This piece closes the back of a sheet-steel connection box on a robot's foot, carries a circuit board, and holds the box to the foot. The box is 268 mm wide and 242 mm high inside, and the piece is welded into it. Measured from the middle of the inside floor, four M6 threads in the foot lie 103 mm to each side, at heights of 39 and 209 mm. The board, 160 × 110 mm, is centred 137 mm up on six pressed standoffs of 4.2 mm, at 0 and 72 mm to each side and 47 mm above and below its centre. A rubber lead seal needs a window of 126 × 24 mm. Coolant splashes outside; 800 a year.

A flat sheet does all three jobs, so it is laser-cut from 3 mm DC01 with no bends. DC01 welds readily to the box, and both are powder-coated together afterwards.

The outline is 267 × 241 mm. That leaves 0.5 mm a side, which the weld all round still bridges, and a jig centres the sheet. A gap of 0.05 mm a side would be too tight: a folded box of this size is commonly held to ±0.5 mm, so many would come out too narrow for the sheet, by up to 0.4 mm. Four 6.6 mm holes take the M6 screws. They sit 23 mm outside the board's edges, so a key reaches them with the board in place. Six 4.2 mm holes take the standoffs.

The seal's window is centred 60 mm above the floor. Its top edge is then at 72 mm and the board's lower edge at 82 mm, so the leads come through below the board and turn up to its plugs. The window's corners have a 5 mm radius, which the rubber can follow.

The part in CadQuery (millimetres):

```python
"""Box bulkhead. Screwed to the robot's foot, it holds the box and carries the board.

x runs across from the middle, and y up from 96 mm below the box's inside floor; z = 0 is the board's side.
"""

import cadquery as cq

CLEAR = {3: 3.4, 4: 4.5, 5: 5.5, 6: 6.6, 8: 9, 10: 11, 12: 13.5, 20: 22}

BOX_RIB_Y = 103
BOX_SCREW_Z = (135, 305)
BOX_SHEET = 2
BOX_HALF = 136
BOX_BOTTOM = 94
BOX_TOP = 340
BOX_BULKHEAD = 3
BULKHEAD_GAP = 0.5  # on each side, for the folded box's tolerance; the weld bridges it
BOX_SCREWS = [(y, z) for y in (BOX_RIB_Y, -BOX_RIB_Y) for z in BOX_SCREW_Z]
SIGNAL_SEAL = (126, 24)
SIGNAL_SEAL_Z = 156
BOARD_Z = 233

BOARD_HOLES = [(x, BOARD_Z + y) for x in (-72, 0, 72) for y in (-47, 47)]

half, inset = BOX_HALF - BOX_SHEET - BULKHEAD_GAP, BOX_SHEET + BULKHEAD_GAP

seal_window = (
    cq.Workplane("XY")
    .moveTo(0, SIGNAL_SEAL_Z)
    .rect(*SIGNAL_SEAL)
    .extrude(BOX_BULKHEAD)
    .edges("|Z")
    .fillet(5)
)

bulkhead = (
    cq.Workplane("XY")
    .moveTo(0, (BOX_BOTTOM + BOX_TOP) / 2)
    .rect(2 * half, BOX_TOP - BOX_BOTTOM - 2 * inset)
    .extrude(BOX_BULKHEAD)
    .cut(seal_window)
    .pushPoints(BOX_SCREWS)
    .circle(CLEAR[6] / 2)
    .cutBlind(BOX_BULKHEAD)
    .pushPoints(BOARD_HOLES)
    .circle(4.2 / 2)
    .cutBlind(BOX_BULKHEAD)
)

result = bulkhead
```
